This part holds a parting blade in a lathe's quick-change post. Measure from the post's face, on its recess's centreline, level with the blade's top.

- Post: takes a 60° male dovetail, 22 mm across sharp corners, 4 mm deep.
- Blade: parallel to the face, upright, thick edge up; 12 mm high (0 to −0.043), 3 mm thick on top, sides tapering 2° each. Top and bottom edges lie at 76° to its taller side, which faces the post.
- It slides lengthwise when slack, and is clamped from above with a 4 mm hex key at 4 Nm.
- Height stud: M5 × 50, dog point, upright in the plane of the post's face, on the centreline; top at +41.5 mm. 20 mm nuts turn on it, the lower one's underside at +22 mm as set; they can be run down to the holder's top.
- Loads: 400 N down on the blade, 37.5 mm from the centreline; 800 N along it.
- Room: 25 mm towards the chuck, at most 0.5 mm of it ahead of the blade.
- Oil, swarf, damp. 3,000 a year.

With no room ahead of the blade, I grip its edges. One block, 34 × 21 × 20 mm plus dovetail, carries a ledge below and a slit jaw above, both undercut to 76° so that clamping wedges the blade on the back wall. That wall leans 2° to keep the blade upright.

A 7.4 mm bore leaves a 2.1 mm hinge wall. Two M5 holes, free in the jaw and tapped below the slit, lie 7.5 mm from the bore's centre against the blade's 12.5 mm, so 0.6 of the screws' pull reaches the blade. The groove has 0.05 mm of play, so the jaw bends little.

The stud's hole is blind, 13.5 mm deep, so the dog point tightens on its floor; 0.8 mm of wall is left to the bore.

I mill it from toughened 42CrMo4, since mild steel could take a set at the hinge. Every groove runs right through for the cutter, and the blade groove is sized last, after slitting. Black oxide, kept oiled, resists rust.

The model, in FreeCAD:

```python
"""Body. Origin: underside, front face, middle of the length; the post's face is at y = 21, the blade's top at z = 15."""

import FreeCAD as App
import Part
from FreeCAD import Vector
from math import cos, radians, tan

BLADE_H = 12
BLADE_T = 3
SIDE_RELIEF = 2  # degrees a side; the groove's back wall leans by as much
EDGE_ANGLE = 76  # top and bottom edges to the tall side; jaw and ledge are undercut to match
BLADE_Z = 3
BODY_L, BODY_D, BODY_H = 34, 21, 20
EDGE_BREAK, TIP_BREAK = 0.3, 0.5
DOVETAIL_W, DOVETAIL_D, DOVETAIL_ANGLE = 22, 4, 60  # for the recess of the quick-change post; runs the full height
BORE_D, BORE_Y, BORE_Z, BORE_MOUTH = 7.4, 14, 14.2, 8.6  # the wall over this bore is the jaw's hinge
SLIT_W, SLIT_Z = 3, 14  # its width and its upper face
JAW_PLAY = 0.05
RELIEF_W, RELIEF_D = 0.5, 0.3  # a slot in each corner of the groove clears the blade's sharp corners
LEAD_IN, LEAD_IN_L = 0.2, 1  # lip and ledge flare at both mouths of the groove
THREAD = 5
PITCH = 0.8
THREAD_MOUTH = 5.6
SCREW_X, SCREW_Y = 10, 6.5
CLEARANCE_D = 5.5
STUD_Y = BODY_D
STUD_TOP = 56.5
STUD_L = 50
STUD_TAP_DEPTH = 12
SCREWS = [(-SCREW_X, SCREW_Y), (SCREW_X, SCREW_Y)]
TAP_DRILL = THREAD - PITCH
STUD_DRILL_DEPTH = BODY_H + STUD_L - STUD_TOP
SEAT_H = BLADE_H / cos(radians(SIDE_RELIEF))
GROOVE_H = SEAT_H + JAW_PLAY
SEAT = (BLADE_T - BLADE_H * tan(radians(SIDE_RELIEF)), BLADE_Z)  # y and z of the groove's lower corner


def draw_seat(x, height, flare=0, depth=2 * BLADE_T, angle=EDGE_ANGLE):
    """The undercut section that blade and groove share, at x, from its lower corner up the leaning back wall. flare: added above and below."""
    inset = depth / tan(radians(angle))
    wire = Part.makePolygon(
        [
            Vector(0, 0, -flare),
            Vector(0, 0, height + flare),
            Vector(0, -depth, height + flare - inset),
            Vector(0, -depth, -flare + inset),
            Vector(0, 0, -flare),
        ]
    )
    wire.Placement = App.Placement(Vector(x, *SEAT), App.Rotation(Vector(1, 0, 0), -SIDE_RELIEF))
    return wire


root = DOVETAIL_W / 2 - DOVETAIL_D / tan(radians(DOVETAIL_ANGLE))
outline = [
    (-BODY_L / 2, 0),
    (BODY_L / 2, 0),
    (BODY_L / 2, BODY_D),
    (root, BODY_D),
    (DOVETAIL_W / 2, BODY_D + DOVETAIL_D),
    (-DOVETAIL_W / 2, BODY_D + DOVETAIL_D),
    (-root, BODY_D),
    (-BODY_L / 2, BODY_D),
    (-BODY_L / 2, 0),
]
profile = Part.makePolygon([Vector(x, y, 0) for x, y in outline])
body = Part.Face(profile).extrude(Vector(0, 0, BODY_H))

upright = [e for e in body.Edges if 1 < e.CenterOfMass.z < BODY_H - 1]
body = body.makeChamfer(TIP_BREAK, [e for e in upright if e.CenterOfMass.y > BODY_D + DOVETAIL_D - 0.01])
upright = [e for e in body.Edges if 1 < e.CenterOfMass.z < BODY_H - 1]
body = body.makeChamfer(EDGE_BREAK, [e for e in upright if abs(e.CenterOfMass.x) > BODY_L / 2 - 0.01])
body = body.makeChamfer(EDGE_BREAK, [e for e in body.Edges if not 1 < e.CenterOfMass.z < BODY_H - 1])

# hinge bore
body = body.cut(Part.makeCylinder(BORE_D / 2, BODY_L, Vector(-BODY_L / 2, BORE_Y, BORE_Z), Vector(1, 0, 0)))
for side in (-1, 1):
    end = Vector(side * BODY_L / 2, BORE_Y, BORE_Z)
    body = body.cut(Part.makeCone(BORE_MOUTH / 2, 0, BORE_MOUTH / 2, end, Vector(-side, 0, 0)))

# blade groove, its corner reliefs, and the slit
along = Vector(BODY_L, 0, 0)
groove = Part.Face(draw_seat(-BODY_L / 2, GROOVE_H)).extrude(along)
reliefs = Part.Face(draw_seat(-BODY_L / 2, GROOVE_H, RELIEF_D, RELIEF_W, 90)).extrude(along)
slit = Part.makeBox(BODY_L, BORE_Y, SLIT_W, Vector(-BODY_L / 2, 0, SLIT_Z - SLIT_W))
body = body.cut(groove).cut(reliefs).cut(slit)

# lead-ins
mouth = draw_seat(-BODY_L / 2, GROOVE_H, LEAD_IN)
lead_in = Part.makeLoft([mouth, draw_seat(-BODY_L / 2 + LEAD_IN_L, GROOVE_H)], True, True)
body = body.cut(lead_in).cut(lead_in.mirror(Vector(0, 0, 0), Vector(1, 0, 0)))

# clamp screws: free in the jaw, threaded under the slit
for x, y in SCREWS:
    body = body.cut(Part.makeCylinder(THREAD / 2, BODY_H, Vector(x, y, 0)))
    body = body.cut(Part.makeCone(THREAD_MOUTH / 2, 0, THREAD_MOUTH / 2, Vector(x, y, 0)))
    body = body.cut(Part.makeCylinder(CLEARANCE_D / 2, BODY_H - SLIT_Z, Vector(x, y, SLIT_Z)))

# stud
top = Vector(0, STUD_Y, BODY_H)
down = Vector(0, 0, -1)
body = body.cut(Part.makeCylinder(THREAD / 2, STUD_TAP_DEPTH, top, down))
body = body.cut(Part.makeCone(THREAD_MOUTH / 2, 0, THREAD_MOUTH / 2, top, down))
body = body.cut(Part.makeCylinder(TAP_DRILL / 2, STUD_DRILL_DEPTH, top, down))

result = body.removeSplitter()
Part.show(result)
```
